A survey boat's deck rests on four hollow ASA legs, and each open top needs a closure that gives the deck's liner a broad face to bond to. At the top, 368 mm above the keel, a leg runs from 415 to 750 mm from midships with a 2.35 mm wall; one side is flat, 17 mm from the hull's seam, the other curves from about 43 mm off the seam at the inner end to 18 mm near the stem, and the upright corners have inside radii of 8 to 13 mm. The liner has a 2 mm vent hole over each leg, 470 mm from midships and 9 mm from the seam toward the curved side. Foam is poured into the hull through this closure, and two diagonal legs may carry the whole 47 kg when the boat is lifted. Sixteen are needed a year, for damp air and occasional water.

The leg's wall alone offers a glue edge only 2.35 mm wide. A plate set flush with its top turns that into a face of about 14,700 mm². With 230 N on one leg, the mean stress is then about 0.02 MPa.

I laser-cut the cap from 6 mm marine plywood and varnish its underside and its hole. The thickness gives its edges a good bond to the leg's wall once the laser's char is sanded off, and the bare top takes glue well.

One long edge is straight and the other a spline along the bellied skin. The cap is 326.5 mm long and narrows from about 55 to 30 mm. Its corners are rounded like those inside the leg. Square ones would have to stop short of them, and foam would rise onto the glue face through slots of up to about 12 mm at the inner end and 18 mm at the stem. As the leg's end walls lean and taper, gaps of up to 3 mm remain at the cap's ends. Methacrylate glue fills them, and must set before the pour.

A 14 mm hole, 470 mm from midships, takes the foam's pouring nozzle. It is also the cap's only way out for air and surplus foam, so the foam is poured in small lots, and the nozzle drawn out before each rises. The top is masked round the hole, and the foam cut flush before the liner is glued on. Cleared of foam, it later lets the hull breathe through the liner's vent.

The part in CadQuery (millimetres):

```python
"""Leg cap. Closes a leg's top and carries the glue line to the liner.

The origin lies on the hull's seam, 470 mm from midships, at half the cap's thickness; x runs toward the stem, and the bellied side is at -y.
"""

import math
import cadquery as cq

LENGTH, BEAM = 1500, 1500
HULL_WALL = 2.35
BOND = 0.1
SHEER = 368  # where the deck meets the legs
PLY = 6
LEG_WAY = (470, 724)
WAY_D = 14
HULL_B = 165
STEM_B = 34
HULL_Y = BEAM / 2 - STEM_B / 2  # the seam between a hull's halves
BELLY_Z, BELLY_H, LEG_SHARE, FULLNESS = 130, 70, 0.22, 4  # the inner side is fullest at the waterline, and stays full toward the ends
WINDOW_TOP = 415
WINDOW_R, STEM_R = 10, 15  # outside radii of a leg's upright corners, at its inner end and at the stem


def hull_depth(x, z):
    """From a hull's seam to its bellied inner side."""
    belly = LEG_SHARE + (1 - LEG_SHARE) * math.exp(-((z - BELLY_Z) / BELLY_H) ** 2)
    return STEM_B / 2 + (HULL_B - STEM_B) * (1 - (2 * x / LENGTH) ** FULLNESS) * belly


def normal(height, x, y):
    return cq.Vector(height(x - 0.5, y) - height(x + 0.5, y), height(x, y - 0.5) - height(x, y + 0.5), 1).normalized()


def lifted(height, x, y, by):
    """Height at x, y of the surface that lies a distance above the given one."""
    u, v = x, y
    for _ in range(8):
        n = normal(height, u, v)
        u, v = x - by * n.x, y - by * n.y
    return height(u, v) + by * n.z


def spaced(first, last, count):
    return [first + (last - first) * k / (count - 1) for k in range(count)]


def inside_depth(x, z):
    return lifted(hull_depth, x, z, -HULL_WALL - BOND)


flat, first, last = HULL_WALL + BOND / 2 - STEM_B / 2, WINDOW_TOP + 4.5, LENGTH / 2 - 4  # the ends clear the leaning walls; glue fills the gaps
belly = [(x - LEG_WAY[0], -inside_depth(x, SHEER)) for x in spaced(first, last, 9)]

cap = (
    cq.Workplane("XY")
    .workplane(offset=-PLY / 2)
    .moveTo(belly[0][0], -flat)
    .lineTo(*belly[0])
    .spline(belly[1:], includeCurrent=True)
    .lineTo(belly[-1][0], -flat)
    .close()
    .extrude(PLY)
)
for radius, end in ((WINDOW_R, "<X"), (STEM_R, ">X")):  # corners like those inside the leg
    cap = cap.edges(f"|Z and {end}").fillet(radius - HULL_WALL)
cap = (
    cap.faces(">Z")
    .workplane(origin=(0, 0, 0))
    .pushPoints([(0, LEG_WAY[1] - HULL_Y)])
    .hole(WAY_D)
)

result = cap
```
